Between a robot's pan post and its camera head sits this link, about which the head is tipped by hand. Zero is the centre of the post's top collar, 11 mm in diameter; above it stands a spigot of 5.98 x 1.8 mm with an M3 thread. The tilt axis runs crosswise, 12 mm behind the post and 2 mm below the collar's top. A 5.97 mm stud on it clamps the head's ear against this part 6 mm to one side of the post, and a washer 6 mm to the other, with 290 N. The head's flat underside, 16.5 mm from the tilt axis, must be able to tip 40 degrees forward over the post. A roll-over pushes on the head with 46 N, 46 mm from the tilt axis. Used outdoors; yearly number 400.

The two clamping faces fix the width at 12 mm, so the part is one side profile, milled from 6061-T6 and anodised.

Behind the post a rounded lug, 11 mm wide and 12 high, surrounds the stud's 6.1 mm hole. It hangs beside the post's collar and clears it by 1 mm, which lets the tilt axis sit below the collar's top. A flat arm joins it to the post.

The arm is 4.5 mm thick. A millimetre more would meet the head's underside: its rounded front upper corner comes to 15.8 mm of the 16.5 when the head is tipped 40 degrees. It is weakest across the screw, where recess, hole and countersink leave a section modulus of 20 mm3, half that of the full 12 x 4.5 mm. The push has a lever of at most 46 + 12 = 58 mm there. It is strong enough: 46 x 58 = 2.7 N m gives about 130 MPa, half the yield strength of 6061-T6, 276 MPa.

A 6 mm recess, 2 mm deep, centres the arm on the post's spigot. A countersunk M3 screw from above holds it and stays flush under the moving head.

The model, in CadQuery:

```python
"""Tilt knuckle. x runs forward and z up from the mast's pivot; the middle of the post's collar, at its top, is at (28, -55, 135)."""

import cadquery as cq

PAN_X = 28
PAN_Y = -55
TILT_X = 16
TILT_Z = 133
KNUCKLE_Y = (-61, -49)
KNUCKLE_Z = 135
KNUCKLE_T = 4.5
STUD_D = 6
CLEAR = {2: 2.4, 2.5: 2.9, 3: 3.4, 4: 4.5}

knuckle = (
    cq.Workplane("XZ", origin=(0, KNUCKLE_Y[1], 0))
    .polyline([
        (TILT_X - 5.5, TILT_Z - 5.5),
        (TILT_X + 5.5, TILT_Z - 5.5),
        (TILT_X + 5.5, KNUCKLE_Z),
        (PAN_X + 5.5, KNUCKLE_Z),
        (PAN_X + 5.5, KNUCKLE_Z + KNUCKLE_T),
        (TILT_X - 5.5, KNUCKLE_Z + KNUCKLE_T),
    ])
    .close()
    .extrude(KNUCKLE_Y[1] - KNUCKLE_Y[0])
    .edges("|Y and <Z").fillet(5)
    .edges("|Y and >Z and >X").fillet(1)
    .edges("|Y and >Z and <X").fillet(5.5)
)

knuckle = (
    knuckle
    .copyWorkplane(cq.Workplane("XZ", origin=(TILT_X, KNUCKLE_Y[0], TILT_Z)))
    .hole(STUD_D + 0.1)
    .copyWorkplane(cq.Workplane("XY", origin=(PAN_X, PAN_Y, KNUCKLE_Z)))
    .circle(6 / 2)
    .cutBlind(2)
)

# Clearance hole for an ISO 10642 screw
knuckle = (
    knuckle
    .copyWorkplane(cq.Workplane("XY", origin=(PAN_X, PAN_Y, KNUCKLE_Z + KNUCKLE_T)))
    .cskHole(CLEAR[3], 2.24 * 3, 90, depth=KNUCKLE_T)
)

result = knuckle
```
